Design the cover that closes the rear of a 12 mm air cylinder, feeds it air and bolts it to the machine. Datum: outer face and bore axis, y toward the port side, z toward the barrel.

The barrel is 27.5 mm square with a 14.8 mm register, 2.6 mm deep; a 12 x 1 O-ring seals on its floor. A 2 mm dowel at (-2, 11) stands 2 mm out. Hollow M6 screws sit at (-8, 8) and (8, -8), heads 8.3 x 8 mm, and must stay below the outer face.

A cushion ring, 10.4 x 7.2 x 3 mm with an 11.2 x 0.8 mm bead at its foot, must stand 0.9 mm proud. The piston resting on it has a 6.3 mm nose reaching 8.5 mm through the ring.

Also needed: an M5 port for an elbow with an 8.2 mm washer, a 9 mm centring sleeve on the axis, key access to 4 mm rods at (8, 8) and (-8, -8), and the barrel's three switch slots carried through. Loads are 10 bar and 450 N blows.

Features come from the outer face, the inner face and the port side, so this is a slice of solid 6063-T6 profile milled from three sides and anodised.

At 10.5 mm thick it gives the elbow's washer a full seat, with the port 6 mm from the outer face. The spigot has a 14.74 mm pilot, 1.8 mm long, which leaves the O-ring 0.8 mm, and a 12.3 mm nose that holds the ring. The nose tip is the hard stop behind the cushion. The cushion's seat is 2.1 mm deep, with a groove for the bead at its floor.

A 7.2 mm gallery runs 9 mm in from the tip. The piston's nose keeps 0.5 mm there even with the cushion crushed flush. A 2 mm hole drops into it from the port. The 9 mm centring recess is 2.1 mm deep, leaving a 1.9 mm web. Screw pockets of 8.3 mm sink the heads by 0.3 mm. Open 6 mm holes admit the key.

The model, in build123d:

```python
"""Rear cover."""

import math
from build123d import *

SIDE = 27.5
COVER_T = 10.5
PATTERN = 16  # square of the four corner holes
GUIDE_SPOTS = [(PATTERN / 2, PATTERN / 2), (-PATTERN / 2, -PATTERN / 2)]
SCREW_SPOTS = [(-PATTERN / 2, PATTERN / 2), (PATTERN / 2, -PATTERN / 2)]
EDGE = 0.2  # broken edges
LEAD = 0.3  # lead-in of seats and rods
DRILL_POINT = 118
COARSE = {2.5: 0.45, 3: 0.5, 4: 0.7, 5: 0.8, 6: 1}  # ISO metric pitches
FLANK_R = 14  # the sides curve in toward top and bottom
FLANK_STRAIGHT = 14
CORNER_R = 1
SLOT_MOUTH = 5.2  # T-slot for 8 mm series proximity switches
SLOT_W = 6.5
SLOT_FLOOR = 8.4  # from the axis
SLOT_LIP = 11.75  # underside of the lips, from the axis
SLOT_R, SLOT_EDGE_R = 0.5, 0.5  # its corners, and the edges of its mouth, which a lead may lie on
SLOT_SHIFT = 0.6  # toward the guide hole, away from the screw's counterbore
SLOTS = [(0, SLOT_SHIFT), (180, SLOT_SHIFT), (270, -SLOT_SHIFT)]  # direction, shift
CHANNEL_D = 6  # open holes that let a key through to the guide rods
TIE_HOLE_D = 6.4  # ISO 273 fine
REGISTER_D, REGISTER_L = 14.8, 2.6  # centres a cover; the O-ring seals on its floor
RING_GAP = 0.8
DOWEL_SPOT = (-2, 11)
SPIGOT_L, SPIGOT_PLAY = 2.5, 0.06  # the play leaves room for the anodising
PILOT_L = REGISTER_L - RING_GAP  # the part of the spigot that fits the barrel's register
NOSE_D = 12.3  # the rest of it carries the O-ring, slightly stretched, and its tip is the piston's hard stop
DOWEL_HOLE_D, DOWEL_HOLE_L = 2.05, 2.5
POCKET_D = 9  # counterbore of a cover screw
POCKET_L = 8.3
CENTRING_D = 9  # H9, for a standard 9 mm centring sleeve
CENTRING_L = 2.1
PORT_D = 5  # M5 air port
PORT_X = 2
PORT_FROM_END = 6
PORT_THREAD_L = 5
PORT_DRILL_L = 6.3
GALLERY_D = 7.2  # leads the air along the axis and through the cushion
REAR_GALLERY_L = 9
REAR_FEED_D = 2
FEED_L = 12.5  # from the port face
CUSHION_SEAT_D, CUSHION_SEAT_L = 10.6, 2.1
CUSHION_BEAD_D, CUSHION_BEAD_L = 11.2, 0.8  # snaps into a groove at the floor of its seat
UP = (Align.CENTER, Align.CENTER, Align.MIN)
DOWN = (Align.CENTER, Align.CENTER, Align.MAX)


def outline(side):
    """A square with flat top and bottom, whose sides curve in toward them."""
    x, y = side / 2, FLANK_STRAIGHT / 2
    flat = x - FLANK_R + math.sqrt(FLANK_R**2 - (x - y) ** 2)
    with BuildSketch() as sketch:
        with BuildLine():
            Line((-flat, x), (flat, x))
            RadiusArc((flat, x), (x, y), FLANK_R)
            Line((x, y), (x, -y))
            RadiusArc((x, -y), (flat, -x), FLANK_R)
            Line((flat, -x), (-flat, -x))
            RadiusArc((-flat, -x), (-x, -y), FLANK_R)
            Line((-x, -y), (-x, y))
            RadiusArc((-x, y), (-flat, x), FLANK_R)
        make_face()
        fillet([v for v in sketch.vertices() if abs(v.Y) > y + 1], CORNER_R)
    return sketch.sketch


def slots(side, radius, room=0):
    """The three sensor slots; room enlarges them all round, behind their mouths."""
    outward = (Align.MIN, Align.CENTER)
    with BuildSketch() as one:
        with Locations((SLOT_FLOOR - room, 0)):
            RectangleRounded(SLOT_LIP - SLOT_FLOOR + 2 * room, SLOT_W + 2 * room, radius, align=outward)
        with Locations((SLOT_FLOOR + radius, 0)):
            Rectangle(side / 2 - SLOT_FLOOR, SLOT_MOUTH, align=outward)
        with Locations((side / 2, 0)):
            Rectangle(SLOT_W, FLANK_STRAIGHT, align=outward)
        fillet(one.vertices().filter_by_position(Axis.X, side / 2 - EDGE, side / 2 + EDGE).sort_by(Axis.Y)[1:-1], SLOT_EDGE_R)
    with BuildSketch() as sketch:
        with Locations(*[Rot(0, 0, angle) * Pos(0, shift) for angle, shift in SLOTS]):
            add(one.sketch)
    return sketch.sketch


def half_section(points, plane=Plane.XZ):
    """What a round piece is revolved from: (radius, z), or (x, radius) on another plane."""
    with BuildSketch(plane) as sketch:
        with BuildLine():
            Polyline(*points, close=True)
        make_face()
    return sketch.sketch


def tap_drill(d):
    return round(d - COARSE[d], 2)


def drilled(d, depth, thread=0, thread_depth=0, sink=0):
    """A blind hole down from z = 0 that ends in the drill's point, with its thread and countersink."""
    mouth = (thread or d) / 2
    points = [(0, 0), (mouth + sink, 0), (mouth, -sink)] if sink else [(0, 0), (mouth, 0)]
    if thread:
        points += [(mouth, -thread_depth), (d / 2, -thread_depth)]
    points += [(d / 2, -depth), (0, -depth - d / 2 / math.tan(math.radians(DRILL_POINT / 2)))]
    with BuildPart() as hole:
        revolve(half_section(points), Axis.Z)
    return hole.part


def seat(d, depth, lead=LEAD, angle=45):
    """A flat-bottomed bore down from z = 0, with its lead-in."""
    with BuildPart() as hole:
        revolve(half_section([(0, 0), (d / 2 + lead * math.tan(math.radians(angle)), 0), (d / 2, -lead), (d / 2, -depth), (0, -depth)]), Axis.Z)
    return hole.part


def on_face(z, way, spots=((0, 0),)):
    """Places for holes in the face at z that looks along way * z."""
    return [Pos(x, y, z) * Rot(0 if way > 0 else 180, 0, 0) for x, y in spots]


def plate(side, thickness, slot_radius, slot_room=0):
    """A slice of the section, with broken edges."""
    with BuildPart() as part:
        extrude(outline(side), thickness, dir=(0, 0, 1))
        chamfer(part.edges().group_by(Axis.Z)[0] + part.edges().group_by(Axis.Z)[-1], EDGE)
        extrude(slots(side, slot_radius, slot_room), thickness, dir=(0, 0, 1), mode=Mode.SUBTRACT)
    return part.part


def port_mouth(z):
    """The place for holes in the port face."""
    return Pos(PORT_X, SIDE / 2, z) * Rot(-90, 0, 0)


def cover(inward, gallery):
    """The cover before its air feed, centring recess and key holes: spigot, cushion seat, air gallery, dowel hole, screw pockets and port. The barrel lies toward inward * z."""
    inner, outer = (COVER_T, 0) if inward > 0 else (0, COVER_T)
    tip, pilot, nose = inner + inward * SPIGOT_L, (REGISTER_D - SPIGOT_PLAY) / 2, NOSE_D / 2
    spigot = [(0, 0), (pilot, 0), (pilot, PILOT_L - EDGE), (pilot - EDGE, PILOT_L), (nose, PILOT_L), (nose, SPIGOT_L - EDGE / 2), (nose - EDGE / 2, SPIGOT_L), (0, SPIGOT_L)]
    with BuildPart() as part:
        add(plate(SIDE, COVER_T, SLOT_R))
        revolve(half_section([(r, inner + inward * z) for r, z in spigot]), Axis.Z)
        with Locations(*on_face(tip, inward)):
            add(seat(CUSHION_SEAT_D, CUSHION_SEAT_L, EDGE / 2), mode=Mode.SUBTRACT)
            Cylinder(GALLERY_D / 2, gallery, align=DOWN, mode=Mode.SUBTRACT)
        with Locations(*on_face(tip - inward * CUSHION_SEAT_L, inward)):
            Cylinder(CUSHION_BEAD_D / 2, CUSHION_BEAD_L, align=UP, mode=Mode.SUBTRACT)
        with Locations(*on_face(inner, inward, [DOWEL_SPOT])):
            add(drilled(DOWEL_HOLE_D, DOWEL_HOLE_L, sink=LEAD), mode=Mode.SUBTRACT)
        with Locations(*on_face(outer, -inward, SCREW_SPOTS)):
            add(seat(POCKET_D, POCKET_L, EDGE / 2), mode=Mode.SUBTRACT)
            Cylinder(TIE_HOLE_D / 2, COVER_T, align=DOWN, mode=Mode.SUBTRACT)
        with Locations(port_mouth(outer + inward * PORT_FROM_END)):
            add(drilled(tap_drill(PORT_D), PORT_DRILL_L, PORT_D, PORT_THREAD_L, EDGE), mode=Mode.SUBTRACT)
    return part.part


with BuildPart() as part:
    add(cover(1, REAR_GALLERY_L))
    with Locations(port_mouth(PORT_FROM_END)):
        add(drilled(REAR_FEED_D, FEED_L), mode=Mode.SUBTRACT)
    with Locations(*on_face(0, -1)):
        add(seat(CENTRING_D, CENTRING_L, EDGE / 2), mode=Mode.SUBTRACT)
    with Locations(*on_face(0, -1, GUIDE_SPOTS)):
        add(seat(CHANNEL_D, COVER_T, EDGE / 2), mode=Mode.SUBTRACT)

result = part.part
```
